The foot of a control column holds a label printer and a computer, and needs a door. The opening is 345 wide and 660 high; its middle, on the front plane, is the datum.

- Left: two surface hinges. Their door leaves take M5 screws at x -156, y ±135 and ±165.
- Right: a quarter-turn lock with a 22 mm barrel, 20 mm across flats, at x 122, y 0.
- Behind: a frame whose face lies 30.5 mm back, with 8 mm of soft foam on it all round. The foam wants 2.5 mm of squeeze.
- The printer, 220 wide, puts out labels 120 wide at y 130 to 138. Operators take them with the door shut.
- An earth wire ends on an M6 stud at x -120, y -240.

It is opened by hand for paper. 12 a year.

A pan of 1.5 mm DC01, laser cut and bent, gives a flush front and a stiff rim from one sheet. It measures 339 x 654 mm, which leaves 3 mm all round for coat and weld distortion. The rim is 25 mm deep: with the foam's face 22.5 mm back, that presses it by the 2.5 mm asked for. The side flanges run on past the ends of the other two, so the corners are closed toward the foam.

Labels come through a 180 x 160 mm window from y 98 to 258. It is 60 mm wider than a label and leaves room for fingers above the slot, with 79.5 mm of sheet on either side.

The hinge holes are 6.4 mm for clinch nuts, because 1.5 mm holds barely two turns of M5. The lock's hole has two flats to keep the barrel from turning. After bending the door is powder coated, with the earth stud's seat masked.

CAD program (build123d, mm):

```python
"""Lower door."""

from build123d import *

TUBE = 60
HALF = TUBE / 2
BAY = 1250
COLUMN = 345
POST_FOOT = 120
Z_BASE = POST_FOOT + HALF
Z_SILL = 870
SHEET = 1.5
SEAM = 3
DOOR_DEEP = 25
DOOR_CORNER = 0.2
HINGE_HOLES = 15
CLINCH_HOLE = 6.4
DEVICE_HOLE = 22.5
LOCK_EDGE = 50.5
LOCK_FLATS = 20
WINDOW_WIDE, WINDOW_TOP = 180, 768
WINDOW_HIGH = 160
LOWER_EARTH = (-120, -240)
CUT = Mode.SUBTRACT


def both(half):
    return (-half, half)


def block(x, y, z, mode=Mode.ADD):
    with Locations((min(x), min(y), min(z))):
        Box(abs(x[1] - x[0]), abs(y[1] - y[0]), abs(z[1] - z[0]), align=Align.MIN, mode=mode)


def disc(d, z0, z1, mode=Mode.ADD):
    with Locations((0, 0, (z0 + z1) / 2)):
        Cylinder(d / 2, abs(z1 - z0), mode=mode)


def bore(d, depth):
    disc(d, -depth, 0, CUT)


def outline(points, radius=0):
    """A closed polygon as a sketch, with one corner radius or one for each corner."""
    radii = radius if isinstance(radius, (list, tuple)) else [radius] * len(points)
    with BuildSketch() as sketch:
        Polygon(*points, align=None)
        for point, r in zip(points, radii):
            if r:
                fillet(sketch.vertices().sort_by_distance((*point, 0))[0], r)
    face = sketch.face()
    return face if face.normal_at().Z > 0 else -face


def rounded(wide, long, radius):
    return outline([(-wide / 2, -long / 2), (wide / 2, -long / 2), (wide / 2, long / 2), (-wide / 2, long / 2)], radius)


def slab(wide, long, radius, z0, z1, at=Pos(), mode=Mode.ADD):
    extrude(at * Pos(0, 0, z0) * rounded(wide, long, radius), z1 - z0, mode=mode)


def folded(points, t):
    """The section of a bent strip: one face follows the points, the metal lies to their right, the inside radius is t."""
    line = [Vector(*p) for p in points]
    ways = [(b - a).normalized() for a, b in zip(line, line[1:])]
    rights = [Vector(w.Y, -w.X) for w in ways]
    offsets = [rights[0], *((a + b) / (1 + a.dot(b)) for a, b in zip(rights, rights[1:])), rights[-1]]
    other = [p + o * t for p, o in zip(line, offsets)]
    outer = [a.cross(b).Z < 0 for a, b in zip(ways, ways[1:])]
    radii = [0, *(2 * t if o else t for o in outer), 0, 0, *(t if o else 2 * t for o in outer[::-1]), 0]
    return outline([(p.X, p.Y) for p in line + other[::-1]], radii)


def flanges(plane, wide, deep, long, t=SHEET):
    """A web on z = 0 with a flange turned down at both ends."""
    extrude(plane * folded([(-wide / 2, -deep), (-wide / 2, 0), (wide / 2, 0), (wide / 2, -deep)], t), long / 2, both=True)


APRON = (Z_BASE + HALF, Z_SILL - HALF)
LOWER = APRON


def middle(opening):
    return sum(opening) / 2


def height(opening):
    return opening[1] - opening[0]


SEAM_X = {COLUMN: -(COLUMN - SEAM) / 2, BAY: -(BAY - SEAM) / 2}
LOWER_HINGES = [Pos(SEAM_X[COLUMN], y) for y in both(150)]
LOWER_LOCKS = [Pos(COLUMN / 2 - LOCK_EDGE, 0)]


def leaf_holes(hinges, side, z=0):
    return [hinge * Pos(side * HINGE_HOLES, y, z) for hinge in hinges for y in both(HINGE_HOLES)]


def double_d(d, flats):
    with BuildSketch() as sketch:
        Circle(d / 2)
        Rectangle(d, flats, mode=Mode.INTERSECT)
    return sketch.face()


def door_pan(span, opening, hinges, locks, earth):
    """The side flanges run on past the ends of the other two, and shut the corners."""
    wide, high, straight = span - 2 * SEAM, height(opening) - 2 * SEAM, (-DOOR_DEEP, -2 * SHEET - 0.5)
    flanges(Plane.XZ, wide, DOOR_DEEP, high - 4 * SHEET)
    flanges(Plane.YZ, high, DOOR_DEEP, wide - 4 * SHEET)
    for side in both(1):
        block((side * wide / 2, side * (wide / 2 - SHEET)), both(high / 2), straight)
        block(both(wide / 2 - SHEET - DOOR_CORNER), (side * high / 2, side * (high / 2 - SHEET)), straight)
    with Locations(*leaf_holes(hinges, 1)):
        bore(CLINCH_HOLE, SHEET)
    for lock in locks:
        extrude(lock * double_d(DEVICE_HOLE, LOCK_FLATS + 0.4), SHEET, both=True, mode=CUT)
    with Locations(earth):
        bore(6, SHEET)


with BuildPart() as piece:
    door_pan(COLUMN, LOWER, LOWER_HINGES, LOWER_LOCKS, LOWER_EARTH)
    slab(WINDOW_WIDE, WINDOW_HIGH, 2, -SHEET, 0, Pos(0, WINDOW_TOP - WINDOW_HIGH / 2 - middle(LOWER)), CUT)

result = piece.part
```
